Columns hold a board of UV emitters level above the power supply of a benchtop curing unit.

- Four columns stand at (±110, ±120) mm from the unit's axis.
- Below: a 2 mm sheet with a 4.5 mm hole at each position. Its top is 22 mm above the bench.
- Above: a 3 mm ring plate with matching 4.5 mm holes. Its underside must lie 165 mm above the bench, parallel to the sheet, because its height sets how evenly the emitters light the work.
- M4 x 10 screws are used at both ends.
- Load: plate and board weigh about 0.9 kg in all.
- A power supply's edge runs 15.5 mm from the axis of the nearest column, and cooling air must pass between the columns.
- The air around them may reach 75 °C.
- 240 a year, four in each unit.

The two plates are 165 - 22 = 143 mm apart, and that length is the one size that matters. Turning faces both ends square to the axis, so four equal columns hold the emitter board parallel to the sheet below.

The load is small: 0.9 kg x 9.81 / 4 = 2.2 N on each. The 12 mm diameter therefore comes from the ends. It leaves 4 mm of metal round an M4 thread and a broad ring to seat on around the 4.5 mm holes. It also stays 9.5 mm clear of the power supply.

Each end is tapped M4, 10 mm deep in a 12 mm drilling. An M4 x 10 screw enters 8 mm through the lower sheet and 7 mm through the upper plate, so it clamps before it reaches the bottom.

6061 bar turns and taps cleanly and does not mind 75 °C. Chamfers of 0.5 mm keep burrs off the seating faces.

The part in build123d (millimetres):

```python
"""Post, on its own axis, with its lower end at z = 0. The values named _Z are heights above the bench."""

from build123d import *

UP = (Align.CENTER, Align.CENTER, Align.MIN)
WALL = 2
FOOT_H = 10
FLOOR_Z = FOOT_H + WALL
EDGE = 0.5
M4_TAP = (10, 12)  # depths of thread and drill in blind holes
LED_BOARD_Z = 175
STANDOFF_L = 10
SOURCE_Z = LED_BOARD_Z - STANDOFF_L
CHASSIS_Z = FLOOR_Z + STANDOFF_L
POST_D = 12
POST_L = SOURCE_Z - CHASSIS_Z
FLIP = Rot(0, 180, 0)


def turned(*profile):
    """A solid of revolution about Z from (radius, z) corners."""
    with BuildPart() as p:
        with BuildSketch(Plane.XZ):
            Polygon(*profile, align=None)
        revolve()
    return p.part


def tapped(d, core, depths):
    """The room of a blind tapped hole, from z = 0 down."""
    thread, drill = depths
    return turned((0, 0), (0, -drill), (core / 2, -drill), (core / 2, -thread), (d / 2, -thread), (d / 2, 0))


with BuildPart() as p:
    Cylinder(POST_D / 2, POST_L, align=UP)
    chamfer(p.edges().filter_by(GeomType.CIRCLE), EDGE)
    with Locations(Pos(0, 0, POST_L), FLIP):
        add(tapped(4, 3.3, M4_TAP), mode=Mode.SUBTRACT)

result = p.part
```
